Rain and falling grit must be kept off a linear guide and the toothed belt above it. The guide's carriage holds one end of a moving bridge, which comes in from the robot's inner side, so that side has to stay open.

Datum: the guide's axis, y inward, z from the underside of the channel it lies in.
- The channel's outer flange has its face at y = −20.6 and is 15.9 high. M3 threads at z = 10.6, in the middle of the cover's length and 160 either side.
- Available length: 415, between the front end and a motor block.
- The bridge's end passes at z = 17.8 to 22.5 and reaches y = −15.5.
- Belt pulleys reach y = 17.6. The highest fixed neighbour is at z = 40.1.
- A sensor head passes at y = 27.4.

Two guides per robot, 4 covers a year. The cover comes off for belt work.

An angle is enough: one leg screwed to the channel's outside, the other lying over the guide as a roof. It is bent once from 1.52 mm 5052 and powder coated.

The roof's underside is at z = 41.1, 1 mm over the highest neighbour. It reaches in to y = 22.6, which covers the pulleys by 5 mm and leaves 4.8 mm to the passing head. The upright leg lies against the channel's flange, 5 mm outside the bridge's end, and runs down past the three M3 screws, so water from the roof's outer edge falls outside the channel.

The length is 414.4 mm, a little under the space, so the cover lifts away without moving the motor block. The open inner side still admits wind-blown dust, and rain that slants in by more than 25° from the vertical: from the roof's edge to the foot of the guide's rail is 16.6 mm across and 36.3 mm down. After such rain the rail must be wiped and oiled. That is the price of letting the bridge through.

The model, in CadQuery:

```python
"""Guide cover.

y is the brief's, but z = 0 is the top of the roof, 42.6 over the channel's underside. DECK_Z, RAIL_TOP, BED_FLOOR, GUIDE_TOP and COVER_SCREW_Z are heights over the ground.
"""

import cadquery as cq

THIN = 1.52
PLATE = 4.76
THIN_R = 1.6
CLEAR = {3: 3.4, 4: 4.5, 5: 5.5, 6: 6.6, 8: 8.5, 16: 17}  # clearance holes by thread
DECK_Z = 243
RAIL_H = 25.4
RAIL_TOP = DECK_Z + RAIL_H
GUIDE_TOP = 311
BED_W = 41.275
BED_FLOOR = RAIL_TOP + PLATE
END_BLOCK_L = 20
WAY_L = 395
COVER_SCREWS = (-160, 0, 160)
COVER_SCREW_Z = 279

half, inner = (WAY_L + END_BLOCK_L) / 2 - 0.3, BED_W / 2 - THIN_R
height = GUIDE_TOP - BED_FLOOR + 0.5
outer_r = THIN_R + THIN

# Roof, bend and flange in one section
cover = (
    cq.Workplane("YZ")
    .moveTo(BED_W / 2 + 2, 0)
    .lineTo(-inner, 0)
    .tangentArcPoint((-inner - outer_r, -outer_r), relative=False)
    .lineTo(-inner - outer_r, -height)
    .lineTo(-inner - THIN_R, -height)
    .lineTo(-inner - THIN_R, -outer_r)
    .tangentArcPoint((-inner, -THIN), relative=False)
    .lineTo(BED_W / 2 + 2, -THIN)
    .close()
    .extrude(half, both=True)
)

# Screw holes through the flange
screw_holes = (
    cq.Workplane("XZ", origin=(0, -inner, 0))
    .pushPoints([(x, COVER_SCREW_Z - GUIDE_TOP) for x in COVER_SCREWS])
    .circle(CLEAR[3] / 2)
    .extrude(5)
)

result = cover.cut(screw_holes)
```
